The wheels of a slow electric cart need a cover that hides the wheel bolts and axle end, lets brake heat out and comes off by hand for a tyre change. Measured outward from the wheel's centre plane, the steel rim has a bore of 99 mm radius with a groove 1.5 mm deep between 26 and 31 mm, and a flange face at 42 mm that reaches from 99 to 112.5 mm radius; the tyre bulges to 55 mm and the axle's end stands at 60 mm on the centre. The cover may reach 90 mm out and 300 mm across, lives outdoors with kerb knocks and grit, turns at up to 130 rpm, and is needed 6,000 times a year.

At 6,000 a year, a round piece with built-in clips pays for an injection mould. ASA stands up to sunlight without paint.

The face is a stepped disc 278 mm across with a 2.5 mm wall and a shallow dome. Its back plane lies 61 mm out, so it clears the tyre by 6 mm, and the dome leaves room over the axle's end. The steps stiffen the disc, and their corners are rounded inside and out to keep the wall even. Twenty-four slots of 10 × 19 mm let air through.

Four hooks, each 24 mm wide, reach into the rim. Ribs on them stand on the flange face and set the depth, and 0.7 mm barbs snap into the groove. Below the ribs about 12 mm of hook, 1.7 mm thick, does the bending: 1.5 × 1.7 × 0.7 / 11.8² is 1.3% strain, which ASA should take repeatedly. The barbs are undercuts, so the mould needs four slides.

The part in build123d (millimetres):

```python
"""Wheel cover."""

from functools import cache
from build123d import *

LEFT, RIGHT = -1, 1
SIDES = (LEFT, RIGHT)
CUT, KEEP = Mode.SUBTRACT, Mode.INTERSECT
RIM_D = 203
RIM_WALL = 2.5
COVER_D, COVER_SLOTS, COVER_SLOT_R, COVER_DOME_D, COVER_BACK, COVER_WALL = 278, 24, 110, 84, 61, 2.5
RIM_HALF_W = 42
HUMP_Z = 28.5


def nearest(sketch, *points):
    return [sketch.vertices().sort_by_distance(Vector(p))[0] for p in points]


def turned(*profile):
    """The solid of a closed profile of (radius, z)."""
    with BuildPart() as part:
        with BuildSketch(Plane.XZ):
            with BuildLine():
                Polyline(*profile, close=True)
            make_face()
        revolve(axis=Axis.Z)
    return part.part


COVER_FACE = [(COVER_D / 2, 0), (138.7, 5.5), (133, 7.5), (121, 7.5), (118, 5), (103, 5), (100, 7), (COVER_DOME_D / 2, 9)]  # radius, height
COVER_TOP, COVER_FILLET = 17, COVER_WALL / 2
COVER_RIDGES, COVER_VALLEYS = (1, 2, 3, 6), (4, 5)  # the corners of COVER_FACE, as seen from outside


@cache
def cover_form(inset=0):
    """The wheel cover's face as a solid, from its back plane outward."""
    face = [(r - inset * (k < 2) + inset * 0.4 * (k in (3, 4)) - inset * 0.3 * (k in (5, 6)), z - inset * (k > 0) * (0.6 if k == 1 else 1)) for k, (r, z) in enumerate(COVER_FACE)]
    with BuildPart() as form:
        with BuildSketch(Plane.XZ) as section:
            with BuildLine():
                Polyline((0, COVER_TOP - inset), (0, 0), *face)
                TangentArc((0, COVER_TOP - inset), face[-1], tangent=(1, 0))
            make_face()
            fillet(nearest(section, *[face[k] for k in COVER_RIDGES]), COVER_FILLET + COVER_WALL - inset)
            fillet(nearest(section, *[face[k] for k in COVER_VALLEYS]), COVER_FILLET + inset)
        revolve(axis=Axis.Z)
    return form.part


SLOT, HOOKS, HOOK_W, HOOK_RIB = (10, 19), 4, 24, 1.5
RIM_BORE_R = RIM_D / 2 - RIM_WALL
HOOK_SEAT, BARB_Z, BARB = RIM_HALF_W - COVER_BACK, HUMP_Z + 1.7 - COVER_BACK, 0.7


def cover_hooks():
    """Their ribs stand on the rim's flange, and their barbs snap into the groove in its bore, whose middle lies at HUMP_Z."""
    r, root, tip = RIM_BORE_R, 5.5, BARB_Z - 4.5
    outside = [(r - 0.9, tip), (r + BARB, BARB_Z - 0.6), (r + BARB, BARB_Z), (r - 0.1, BARB_Z + BARB + 0.1), (r - 0.1, HOOK_SEAT), (r + 0.8, HOOK_SEAT), (r + 1.05, root)]
    with BuildPart() as hook:
        add(turned((r - 2.1, root), (r - 1.7, tip), *outside))
        with BuildSketch(Plane.XY.offset(root)), Locations((r, 0)):
            Rectangle(12, HOOK_W)
        extrude(amount=tip - root, taper=0.6, mode=KEEP)
        with BuildSketch(Plane.XY.offset(root - 1)), Locations([(r + 2, s * (HOOK_W / 2 - 3)) for s in SIDES]):
            Rectangle(6, HOOK_RIB + 0.4)
        extrude(amount=HOOK_SEAT - root + 1, taper=0.6)
    return [hook.part.rotate(Axis.Z, k * 360 / HOOKS) for k in range(HOOKS)]


@cache
def make_wheel_cover():
    with BuildPart() as cover:
        add(cover_form())
        add(cover_form(COVER_WALL), mode=CUT)
        with BuildSketch(), PolarLocations(COVER_SLOT_R, COVER_SLOTS):
            RectangleRounded(*SLOT, 2)
        extrude(amount=COVER_TOP, mode=CUT)
        add(cover_hooks())
    return cover.part


result = make_wheel_cover()
```
